Design the support for a guide roller on the robot's lift. The roller hangs on one side only, from a 12 mm steel plate with a 20 mm hole. Datum is the plate's inner face. The roller's middle lies 43 mm from it. The roller is 64 mm wide over two ball bearings of 20 × 42 × 12 mm, one flush with each end; their inner rings measure 27 mm outside. It carries 6 kN across its axis at the middle, and at the same time 4 kN along the axis, applied 27 mm off centre. The roller must come off for bearing changes, with access from both sides of the plate. It works in spray. There are four per machine, 160 a year.

The roller overhangs, so the support is a turned stub axle with a collar against the plate and an M20 thread for a nut behind it.

The bending moment at the plate is 6 × 43 + 4 × 27 = 366 N m. On a 20 mm shank (785 mm³) that is 466 MPa if the collar gave no help. Plain C45 would yield: in this size it stands about 430 MPa even when quenched and tempered. So I use 42CrMo4, quenched and tempered to a yield strength of at least 750 MPa, which leaves a factor of 1.6. It is zinc-plated against the spray.

The collar is 32 mm wide where it bears on the plate. It fills the 11 mm up to the roller and tapers to 26 mm at the bearing, so it touches only the 27 mm inner ring and not the seal.

If the shank and the seat met the collar in sharp corners, cracks could start there. At the seat the moment is still 6 × 32 + 4 × 27 = 300 N m, or 384 MPa, and the collar gives no help there. So both corners have a 0.5 mm radius. At the seat it clears the bearing's 0.6 mm corner; at the plate it needs a 1 mm chamfer on the hole's inner edge, which I ask of the plate's designer.

The seat is 19.97 mm in diameter and 64 mm long, a light sliding fit in the bearings. Just beyond it, a 19 mm groove takes a circlip. The threaded end runs 27 mm past the plate, enough for a lock nut. A plain round axle would turn with that nut, so an 8 mm hexagon socket, 8 mm deep, in the free end takes a key that holds it.

The part in CadQuery (millimetres):

```python
"""Hoist axle."""

import cadquery as cq

BEARING_BORE = 20
WHEEL_HUB_W = 64
AXLE_D = BEARING_BORE - 0.03
CIRCLIP_GROOVE = 19
POST_Y = 160
COLLAR_D = 32
HOIST_Y = 203
PLATE_T = 12
CORNER_R = 0.5  # where shank and seat meet the collar; the bearing's corner is 0.6, the plate's hole needs a 1 mm chamfer
KEY_FLATS, KEY_DEPTH = 8, 8  # hexagon socket that holds the axle while its nut is turned

VEE_COLLAR = HOIST_Y - POST_Y - WHEEL_HUB_W / 2
collar = VEE_COLLAR
seat = WHEEL_HUB_W

r, g, tip = AXLE_D / 2, collar + seat, -PLATE_T - 27

axle = (
    cq.Workplane("XZ")
    .moveTo(0, tip)
    .lineTo(8.4, tip)
    .lineTo(10, tip + 1.6)
    .lineTo(10, -CORNER_R)
    .tangentArcPoint((10 + CORNER_R, 0), relative=False)
    .lineTo(COLLAR_D / 2, 0)
    .lineTo(COLLAR_D / 2, collar - 4)
    .lineTo(13, collar - 1)
    .lineTo(13, collar)
    .lineTo(r + CORNER_R, collar)
    .tangentArcPoint((r, collar + CORNER_R), relative=False)
    .lineTo(r, g)
    .lineTo(CIRCLIP_GROOVE / 2, g)
    .lineTo(CIRCLIP_GROOVE / 2, g + 1.3)
    .lineTo(r, g + 1.3)
    .lineTo(r, g + 4)
    .lineTo(r - 1, g + 5)
    .lineTo(0, g + 5)
    .close()
    .revolve(360, (0, 0, 0), (0, 1, 0))
)

socket = (
    cq.Workplane("XY")
    .workplane(offset=g + 5)
    .polygon(6, 2 * KEY_FLATS / 3 ** 0.5)
    .extrude(-KEY_DEPTH)
)

result = axle.cut(socket)
```
